Two thin ABS shells, a robot's front hip and its front waist, meet edge to edge. One hidden part must join them and fix both to the frame. Datum: midway between the frame's two screw holes, on the brackets' front face.

- Frame: two 4 mm steel brackets with 4.5 mm holes at x = ±112, height 0. Screws come from behind.
- The shells' inner surface at that height is 142 mm out at the sides and 158 mm ahead in the middle, and doubly curved.
- The joint between the shells is an arc through height −20 in the middle and +36 at x = ±142.
- Load: a person pulls the shells forward with 75 N, shared by the two screws.
- Indoors, out of sight. 100 a year, with no money for tools.

A doubly curved band with long bosses would be costly to mould or mill at this volume. Sintered in PA12 it needs no tool and follows the shells exactly, with 0.1 mm left for glue.

The band is 2 mm thick and 36 mm high, from −15 to +21. The joint rises through it between about 45 and 124 mm from the middle, so both shells are glued to it there. A web 4 mm thick and 15 mm deep keeps the long bow in shape.

Two 14 mm bosses reach back to the brackets, each braced to the side by a thin fin. A 3.1 mm pilot, 16 mm deep, takes a 3.9 × 13 tapping screw, of which 9 mm bites. At 38 N that is about 0.3 MPa on the thread. Ahead of the pilot the boss is bored to 9 mm, which leaves a 2.5 mm tube instead of a solid bar.

CAD program (CadQuery, mm):

```python
"""Waist rib front. Origin: on the floor, in the middle of the robot; z is up and the front is toward -y. The brief's datum lies at (0, -22, 790)."""

import math
import cadquery as cq

WALL = 3  # formed ABS
PRINT_WALL = 2
BOND = 0.1  # glue line
LEAN = 0.05  # draft of a formed half at its rim
SKIRT_Y = -20  # skirt, hips and waist are formed in halves that meet in this plane
SKIRT_ROWS = ((16, 0, 249, -268, 284), (60, 0, 255, -275, 290), (100, 0, 254, -275, 288), (160, 0, 241, -269, 272), (285, 0, 208, -250, 234),
              (400, 0, 181, -231, 198), (515, 0, 162, -214, 166), (630, 0, 152, -200, 144), (750, 0, 150, -188, 127), (800, 0, 143, -181, 113),
              (840, 0, 124, -168, 87), (870, 0, 106, -158, 63), (900, 0, 108, -159, 66), (950, 0, 122, -170, 84), (1016, 0, 148, -175, 105))
SKIRT_SECTIONS = 101
SKIRT_FULL = 0.09
DRIVER_HOLE = 9  # hollows the boss ahead of the pilot
PLATE_T = 4
WAIST_Z = 764
LUG_T = 4
LUG_HOLE = 22
HIP_X = 112
WAIST_FRONT = (HIP_X, WAIST_Z + PLATE_T + LUG_HOLE)
BOSS_D, RIB_WEB = 14, (4, 15)
FAR = 400  # reaches past any shell


def through(rows, w):
    """The row at w, on curves that pass through the given rows and never overshoot them."""
    k = min(max(sum(r[0] <= w for r in rows) - 1, 0), len(rows) - 2)
    rate = lambda i: [(b - a) / (rows[i + 1][0] - rows[i][0]) for a, b in zip(rows[i], rows[i + 1])]
    slope = lambda i: [2 * p * q / (p + q) if p * q > 0 else 0 for p, q in zip(rate(max(i - 1, 0)), rate(min(i, len(rows) - 2)))]
    h = rows[k + 1][0] - rows[k][0]
    t = (w - rows[k][0]) / h
    return [(1 + 2 * t) * (1 - t) ** 2 * a + t * (1 - t) ** 2 * h * p + t * t * (3 - 2 * t) * b + t * t * (t - 1) * h * q
            for a, b, p, q in zip(rows[k], rows[k + 1], slope(k), slope(k + 1))]


def between(w, known={}):
    """The same row of the skirt, faired so that highlights run on without a kink."""
    if w not in known:
        shares = zip(range(-2, 3), (1, 4, 6, 4, 1))
        known[w] = [sum(v) / 16 for v in zip(*([share * size for size in through(SKIRT_ROWS, w + 4 * k)] for k, share in shares))]
    return known[w]


def outside(w, turn):
    _, middle, half, front, _ = between(w)
    s = math.sin(turn)
    return cq.Vector(middle + half * math.cos(turn) * (1 - LEAN * s + SKIRT_FULL * s * s), SKIRT_Y + s * (front - SKIRT_Y), w)


def skin_point(w, turn, depth):
    """The point of the skin in the section at w; turn runs from 0 to pi, rim to rim; depth is measured square to the surface."""
    point, source = outside(w, turn), w
    for _ in range(4):
        along = outside(source, turn + 0.001) - outside(source, turn - 0.001)
        up = outside(source + 2, turn) - outside(source - 2, turn)
        normal = up.cross(along).normalized()
        point, source = outside(source, turn) - normal * depth, w + normal.z * depth
    return cq.Vector(point.x, point.y if 0 < turn < math.pi else SKIRT_Y, w)


def skin(depth):
    """The front half of the skirt as one solid, its surface lying depth under the outside."""
    low, high = SKIRT_ROWS[0][0], SKIRT_ROWS[-1][0]
    sections = []
    for i in range(SKIRT_SECTIONS):
        w = low + (high - low) * i / (SKIRT_SECTIONS - 1)
        points = [skin_point(w, math.pi * (k / 16), depth) for k in range(17)]
        sections.append(cq.Wire.assembleEdges([
            cq.Edge.makeSpline(points, parameters=list(range(17))),
            cq.Edge.makeLine(points[-1], points[0]),
        ]))
    return cq.Solid.makeLoft(sections)


def facing_front(y, z=0):
    """A workplane at y that extrudes toward the front."""
    return cq.Workplane("XZ", origin=(0, y, z))


LINING = WALL + BOND

x, z = WAIST_FRONT
bosses = [(x, z), (-x, z)]
face = SKIRT_Y - LUG_T / 2
web_z = z + 12

# A strip against the inside of the shell, with a web that stiffens it
rib = (
    facing_front(face - 1, z + 3).rect(FAR, 36).extrude(FAR + face - 1)
    .cut(skin(LINING + PRINT_WALL))
    .union(facing_front(face - 1, web_z).rect(FAR, RIB_WEB[0]).extrude(FAR + face - 1))
    .cut(skin(LINING + RIB_WEB[1]))
)

# Bosses, each tied to the shell by a fin
fin = FAR / 2 - x
fin_x = x + fin / 2
rib = (
    rib
    .union(facing_front(face).pushPoints(bosses).circle(BOSS_D / 2).extrude(FAR + face))
    .union(facing_front(face - 2, z).pushPoints([(fin_x, 0), (-fin_x, 0)]).rect(fin, PRINT_WALL).extrude(FAR + face - 2))
    .intersect(skin(LINING))
)

# Screw pilots
rib = (
    rib
    .cut(facing_front(face).pushPoints(bosses).circle(3.1 / 2).extrude(16))
    .cut(facing_front(face - 16).pushPoints(bosses).circle(DRIVER_HOLE / 2).extrude(FAR + face - 16))
)

result = rib
```
